This plate is the floor of the cradle under a bench-top fatigue tester, and ties the cradle's walls together. 30 are needed a year.

Datum: the middle of the plate, x along the machine, y to the rear.

- Walls 25 mm thick stand on it along the front and rear. Their outer faces are at y = ±197 and their ends at x = ±228.5.
- The walls' feet have M8 threads, 27 mm deep, at x = ±103 and ±202, y = ±184.5.
- Two blocks, each 100 mm in y and 25 mm in x, stand at x = ±137 and press down with 230 N each for months, and briefly with 720 N. Two side members rest at x = ±175.
- It lies on a flat bench, and nothing may stand proud underneath.
- Warm saline drips on it.

The lasting load is only 230 N on 100 × 25 mm, or 0.09 MPa, and the bench backs the plate. Corrosion matters more than strength, so I choose HDPE, routed from plate with the underside up in one set-up.

The outline is 457 × 394 mm, flush with the walls. Eight 9 mm holes match the walls' threads. Each has a 14 mm counterbore 9 mm deep, so an M8 head with its 8 mm height stays 1 mm inside the underside.

The thickness is 19 mm, which leaves 10 mm of plastic under each head. A 35 mm screw then reaches 25 mm into the wall's 27 mm thread, a long grip that suits a plastic thread. Two shallow round-bottomed grooves, 4 mm deep, cross the underside at x = ±51.

CAD program (build123d, mm):

```python
"""Base plate."""

from build123d import *

CLEARANCE = {3: 3.4, 4: 4.5, 5: 5.5, 6: 6.6, 8: 9}
COUNTERBORE = {6: 11, 8: 14}
CRADLE_W = 457
CRADLE_D = 394
BASE_T, WALL_T = 19, 25
BASE_SCREW_X = (103, 202)
BASE_GROOVE_X, BASE_GROOVE_D, BASE_GROOVE_DEPTH = 51, 9.525, 4
CRADLE_SINK = 9
UP = (Align.CENTER, Align.CENTER, Align.MIN)
DOWN = (Align.CENTER, Align.CENTER, Align.MAX)


def corners(x, y):
    return [(x, y), (-x, y), (-x, -y), (x, -y)]


def at_height(z, points):
    return [(x, y, z) for x, y in points]


def on_face(normal, points):
    """Places for holes in a face that looks along normal."""
    return Locations(*[Plane(origin=p, z_dir=normal).location for p in points])


def hole(d, depth):
    Cylinder(d / 2, depth, align=DOWN, mode=Mode.SUBTRACT)


def counterbored(size, sink, through):
    hole(COUNTERBORE[size], sink)
    hole(CLEARANCE[size], through)


BASE_SCREWS = [p for x in BASE_SCREW_X for p in corners(x, (CRADLE_D - WALL_T) / 2)]

with BuildPart() as base:
    Box(CRADLE_W, CRADLE_D, BASE_T, align=UP)
    with on_face((0, 0, -1), at_height(0, BASE_SCREWS)):
        counterbored(8, CRADLE_SINK, BASE_T)
    with BuildSketch(Plane.XZ):
        with Locations(*[(x, BASE_GROOVE_DEPTH - BASE_GROOVE_D / 2) for x in (-BASE_GROOVE_X, BASE_GROOVE_X)]):
            Circle(BASE_GROOVE_D / 2)
    extrude(amount=CRADLE_D / 2, both=True, mode=Mode.SUBTRACT)

result = base.part
```
